Inside a dry 96 mm tube, one carrier holds about half a kilogram of electronics and conducts the speed controllers' heat to the rear flange. Distances run forward from that flange's end face, which has M3 threads 10 mm to one side of the tube's mid-plane and 41.3 mm above and below its axis. At 212 mm a round bulkhead, which rests in the tube, has screw holes 8.5 mm to the other side and 39 mm above and below. The carrier reaches forward through a slot in it, 2.6 mm wide, centred 1 mm from the mid-plane on the side of the flange's threads, and from 25.3 mm below the axis to 14.8 mm above. Boards are centred at 56 mm (hole pattern 76 x 74), 131 mm (16 x 36) and 171 mm (44 x 52) on one face, and at 161 mm (78 x 49) on the other, beside six 34 x 18 mm controllers at 30 and 70 mm. Twelve 3 mm supply leads, side by side over 58 mm, cross at 110 mm. A tilt servo, 22.8 mm long between its ears, sits at 228 mm, its screws 19.2 mm below and 8.6 mm above the axis. 2,400 a year.

One flat plate along the tube's axis gives two faces for boards, and aluminium carries the heat. It is laser-cut from 2 mm 5052, which bends without cracking, and stays uncoated because it is dry.

The plate is 90 mm wide, nearly the full bore. Two 12 mm tabs bend up at the rear to meet the flange's threads; two bend the other way at the front for the bulkhead and take pressed-in nuts, since a loose nut there would be hard to hold. The tray is thus supported at both ends.

The controllers lie at the rear, on the shortest way to the flange. Sixteen 4.2 mm holes take pressed-in standoffs for the four boards.

A 12 x 62 mm window lets the row of supply leads through, and two 20 x 7 mm slots take the small signal leads. The front narrows to a nose with a notch in which the servo sits, held by its ears.

CAD program (CadQuery, mm):

```python
"""Tray.

x runs rearward from the middle of the tube's length: the flange's end face is at x = 114, and the brief's distances count down from there.
y is up from the tube's axis; z = 0 is the tube's mid-plane, with the flange's threads on the +z side.
"""

import math
import cadquery as cq

CLEAR = {2: 2.4, 2.5: 2.9, 3: 3.4, 4: 4.5, 5: 5.5}
TUBE_HALF = 138
RIM_T = 6
SPIGOT = 24
SHEET, BEND_R = 2, 2
TRAY_REAR, TRAY_FRONT, TRAY_HALF, TRAY_NOSE = TUBE_HALF - SPIGOT, -98, 45, (-119, -25, 14.5)
TAB_W, TAB_H, TAB_RELIEF = 12, (15, 16), 8
TRAY_SCREW = (10, 41.3)
BULKHEAD_SCREW = (-8.5, 39)
CLINCH = 4.2, 0.9, 6.3, 1.5  # self-clinching M3 nut: shank and body, each across and high
TRAY_WINDOW_Y, TRAY_WINDOW, TRAY_SLOTS, TRAY_SLOT = 4, (12, 62), ((-20, 36), (-20, -36)), (20, 7)  # for the thrusters' supply, and for the small leads
TILT_Y = -TUBE_HALF - RIM_T
GEAR_TEETH = 36
PINION_TEETH = 24
MODULE = 1
SERVO_Y = TILT_Y + (GEAR_TEETH + PINION_TEETH) * MODULE / 2
SERVO_CASE = (-16.7, 6.1, 12.2)
SERVO_HOLES = (-19.2, 8.6)
STANDOFF_D = 4.2
BOARDS = {  # side of the plate (1 is +z), middle along x, size, hole pitch; the control board carries a compass, so it lies far from the heavy currents
    "Power board": (-1, 58, (100, 84), (76, 74)),
    "Control board": (-1, -57, (52, 64), (44, 52)),
    "Computer": (1, -47, (85, 56), (78, 49)),
    "Tether modem": (-1, -17, (26, 46), (16, 36)),
}


def polar(r, angle, centre=(0, 0)):
    return centre[0] + r * math.cos(math.radians(angle)), centre[1] + r * math.sin(math.radians(angle))


def corners(dx, dy, centre=(0, 0)):
    return [(centre[0] + s * dx / 2, centre[1] + t * dy / 2) for s, t in ((1, 1), (-1, 1), (-1, -1), (1, -1))]


def upstand(y, face, way, height, up=1):
    """A bend and its flange in sheet, with its middle at y: face is the flange's outside, way points to it, height counts from the plate's back."""
    out = BEND_R + SHEET
    p = lambda x, z: (face + way * x, z if up > 0 else SHEET - z)
    return (
        cq.Workplane("XZ", origin=(0, y, 0))
        .moveTo(*p(-out, 0))
        .threePointArc(p(*polar(out, -45, (-out, out))), p(0, out))
        .lineTo(*p(0, height))
        .lineTo(*p(-SHEET, height))
        .lineTo(*p(-SHEET, out))
        .threePointArc(p(*polar(BEND_R, -45, (-out, out))), p(-out, SHEET))
        .close()
        .extrude(TAB_W / 2, both=True)
    )


def board_holes(name):
    return corners(*BOARDS[name][3])


STANDOFFS = [(x + y, z) for name, (side, y, *_) in BOARDS.items() for x, z in board_holes(name)]


def tray_plate():
    """The flat of the tray, x along the housing."""
    out, (tip, low, high), root = BEND_R + SHEET, TRAY_NOSE, TRAY_HALF - TAB_W
    back, fore = TRAY_REAR - out, TRAY_FRONT + out
    outline = [
        (back, TRAY_HALF), (fore, TRAY_HALF), (fore, root), (fore + 2, root), (fore + 2, high), (tip, high),
        (tip, SERVO_CASE[1] + 0.25), (SERVO_Y + 6.5, SERVO_CASE[1] + 0.25), (SERVO_Y + 6.5, SERVO_CASE[0] - 0.25), (tip, SERVO_CASE[0] - 0.25),
        (tip, low), (fore + 2, low), (fore + 2, -root), (fore, -root), (fore, -TRAY_HALF), (back, -TRAY_HALF),
        (back, -root), (back - TAB_RELIEF, -root), (back - TAB_RELIEF, root), (back, root),
    ]
    plan = cq.Workplane("XY")
    window = plan.center(TRAY_WINDOW_Y, 0).rect(*TRAY_WINDOW).extrude(SHEET).edges("|Z").fillet(3)
    return (
        plan.polyline(outline).close().extrude(SHEET)
        .cut(plan.pushPoints(STANDOFFS).circle(STANDOFF_D / 2).extrude(SHEET))
        .cut(plan.pushPoints([(SERVO_Y, z) for z in SERVO_HOLES]).circle(CLEAR[2] / 2).extrude(SHEET))
        .cut(window)
        .cut(plan.pushPoints(TRAY_SLOTS).slot2D(*TRAY_SLOT).extrude(SHEET))
    )


tray = tray_plate()
for y in (TRAY_HALF - TAB_W / 2, TAB_W / 2 - TRAY_HALF):
    tray = tray.union(upstand(y, TRAY_REAR, 1, TAB_H[0]))
    tray = tray.union(upstand(y, TRAY_FRONT, -1, TAB_H[1], up=-1))

rear_holes = (
    cq.Workplane("YZ", origin=(TRAY_REAR, 0, 0))
    .pushPoints([(s * TRAY_SCREW[1], TRAY_SCREW[0]) for s in (1, -1)])
    .circle(CLEAR[3] / 2)
    .extrude(-SHEET)
)
front_holes = (
    cq.Workplane("YZ", origin=(TRAY_FRONT, 0, 0))
    .pushPoints([(s * BULKHEAD_SCREW[1], BULKHEAD_SCREW[0]) for s in (1, -1)])
    .circle(CLINCH[0] / 2)
    .extrude(SHEET)
)

result = tray.cut(rear_holes).cut(front_holes)
```
